Inside a vertical axis, a cross wall carries the motor above it and the ball screw's bearing block below it. One per machine, 200 a year.

Datum: z from the housing floor forward, x from the screw's plane; the screw's axis is at x 0, z 50.
- Housing: 106 mm wide inside; front cover at z 80; the floor has a rib 2 mm high at x −10.5 to −7.5.
- Through the floor: M4 screws at x ±18 and ±26, 5 mm dowels at ±34, all in one line.
- Motor: 56.4 square, pilot 38.1, M4 on a 47.14 square, flat on the upper face.
- Bearing block: M4 at x ±24, z 42 and 58; 5 mm dowels at x ±24, z 50.
- Below: buffer with M4 stud at (−36, 29); sensor, M3 at x 34, z 13.5 and 33.5; its 3 mm lead passes at (43, 42).
- Thrust along the screw: 330 N peak.

The screw's thrust acts 50 mm above the floor, so the foot is what counts: 330 × 50 = 16,500 N mm. The wall is 10 mm thick with its screws in mid-thickness, which leaves a 5 mm lever. That is 3,300 N in all, or 825 N for each of four M4 screws, well within their preload.

The foot stands on two pads, from x 13 to 38 on each side. Between them a relief 7 mm high bridges the rib, and at 105 mm wide the wall keeps 0.5 mm from each side of the housing. Only the floor and its dowels locate it.

I mill it from 6061-T6 plate, motor side first. The pilot bore and the bearing block's dowel holes come from that side, so motor and bearings share one axis. The block's screw heads are sunk 4.4 mm because the motor lies over them. The lead gets a 7 mm hole with room for a grommet.

The part in build123d (millimetres):

```python
"""Bulkhead."""

from build123d import *

PITCH = {3: 0.5, 4: 0.7, 5: 0.8, 6: 1, 8: 1.25}
CORE = {3: 2.5, 4: 3.3, 5: 4.2, 6: 5, 8: 6.8}
CLEAR = {3: 3.4, 4: 4.5, 5: 5.5, 6: 6.6, 8: 9}
COUNTERBORE = {3: (6.5, 3.3), 4: (8, 4.4), 5: (10, 5.4)}
LEAD_IN = 0.4
SLED_T = 10
STOP_T = 10
BLOCK_H = 24
BUFFER_AT = (20, BLOCK_H + SLED_T / 2)  # only the second value is used here: the buffer's height above the floor
MOTOR_HOLES = 47.14
MOTOR_PILOT = 38.1
FLAG_T = 1
SENSOR_Z = BLOCK_H - FLAG_T / 2
SENSOR_HOLES = 20
LEAD_HOLE = 7
FRAME_DOWEL = 5
HEAD_W = 114
HEAD_D = 80
HEAD_WALL = 4
WALL_PAD, WALL_SCREW_X, WALL_DOWEL_X, WALL_GAP = (13, 38), (18, 26), 34, 0.5  # the cross walls stand on the milled floor, clear of the sides
SCREW_Z = 50
THRUST_SCREWS = (48, 16)
Z_BUFFER_X, Z_SENSOR_X, Z_LEAD_AT = -36, 34, (43, 42)
DOWN = (0, 0, -1)
RIGHT = (1, 0, 0)
REAR = (0, 1, 0)
HANGING = (Align.CENTER, Align.CENTER, Align.MAX)
CUT = Mode.SUBTRACT


def seats(points, out):
    """A place at each point, with its z along out."""
    return [Plane(p, x_dir=REAR if abs(out[0]) > 0.9 else RIGHT, z_dir=out).location for p in points]


def grid(dx, dy, x=0, y=0):
    return [(x + i * dx / 2, y + j * dy / 2) for i in (-1, 1) for j in (-1, 1)]


def drill(points, out, d, depth, mouth=0):
    """Plain holes, with a 90 degree mouth of that diameter."""
    with Locations(*seats(points, out)):
        Cylinder(d / 2, depth, align=HANGING, mode=CUT)
        if mouth:
            Cone(0, mouth / 2, mouth / 2, align=HANGING, mode=CUT)


def pointed(points, out, d, depth, mouth=0):
    """Blind holes that end in the drill's point."""
    drill(points, out, d, depth, mouth)
    with Locations(*seats([Vector(p) - Vector(out) * depth for p in points], out)):
        Cone(0, d / 2, 0.3 * d, align=HANGING, mode=CUT)


def tap(points, out, m, grip):
    """Blind threads for screws that go in by grip."""
    drill(points, out, m, grip + 1.5 * PITCH[m])
    pointed(points, out, CORE[m], grip + 3.5 * PITCH[m])


def dowel_holes(points, out, d):
    """Reamed, for half of a pin two diameters long."""
    pointed(points, out, d, d + 1.5, d + 2 * LEAD_IN)


def counterbore(points, out, m, depth):
    drill(points, out, CLEAR[m], depth)
    drill(points, out, *COUNTERBORE[m])


def outline(corners):
    """A face through corners (u, v), or (u, v, radius) where they are rounded."""
    face = Face(Wire.make_polygon([c[:2] for c in corners]))
    for corner in corners:
        if len(corner) > 2:
            face = face.fillet_2d(corner[2], [face.vertices().sort_by_distance(corner[:2])[0]])
    return face if face.normal_at().Z > 0 else -face


def both_sides(half):
    return half + [(-c[0], *c[1:]) for c in reversed(half)]


def slot(centres, width, rotation=90):
    with BuildSketch() as shape:
        SlotCenterToCenter(centres, width, rotation)
    return shape.sketch


def housing_wall(thick):
    """A cross wall of the Z housing, from y = 0 up. It bridges the rail's rib on two pads, which are dowelled and screwed to the floor."""
    half, (inner, outer) = HEAD_W / 2 - HEAD_WALL - WALL_GAP, WALL_PAD
    extrude(Plane.XZ * outline(both_sides([(outer, 0), (half, 1.5), (half, HEAD_D)])), amount=thick, dir=REAR)
    extrude(Plane.XZ * slot(2 * inner - 14, 14, 0), amount=thick, dir=REAR, mode=CUT)
    tap([(s * x, thick / 2, 0) for s in (-1, 1) for x in WALL_SCREW_X], DOWN, 4, 8)
    dowel_holes([(s * WALL_DOWEL_X, thick / 2, 0) for s in (-1, 1)], DOWN, FRAME_DOWEL)


def about_screw(pattern, y):
    """A rectangle of holes round the ball screw."""
    return [(x, y, z) for x, z in grid(*pattern, 0, SCREW_Z)]


def thrust_dowels(y):
    """They hold the fixed bearings in line with the motor's pilot."""
    return [(s * THRUST_SCREWS[0] / 2, y, SCREW_Z) for s in (-1, 1)]


with BuildPart() as wall:
    housing_wall(STOP_T)
    drill([(0, STOP_T, SCREW_Z)], REAR, MOTOR_PILOT + 0.1, STOP_T, MOTOR_PILOT + 1)
    counterbore(about_screw(THRUST_SCREWS, STOP_T), REAR, 4, STOP_T)
    drill(thrust_dowels(STOP_T), REAR, FRAME_DOWEL, STOP_T)
    drill(about_screw((MOTOR_HOLES, MOTOR_HOLES), STOP_T) + [(Z_BUFFER_X, STOP_T, BUFFER_AT[1])], REAR, 4, STOP_T)
    drill([(Z_SENSOR_X, STOP_T, SENSOR_Z + s * SENSOR_HOLES / 2) for s in (-1, 1)], REAR, 3, STOP_T)
    drill([(Z_LEAD_AT[0], STOP_T, Z_LEAD_AT[1])], REAR, LEAD_HOLE, STOP_T)

result = wall.part
```
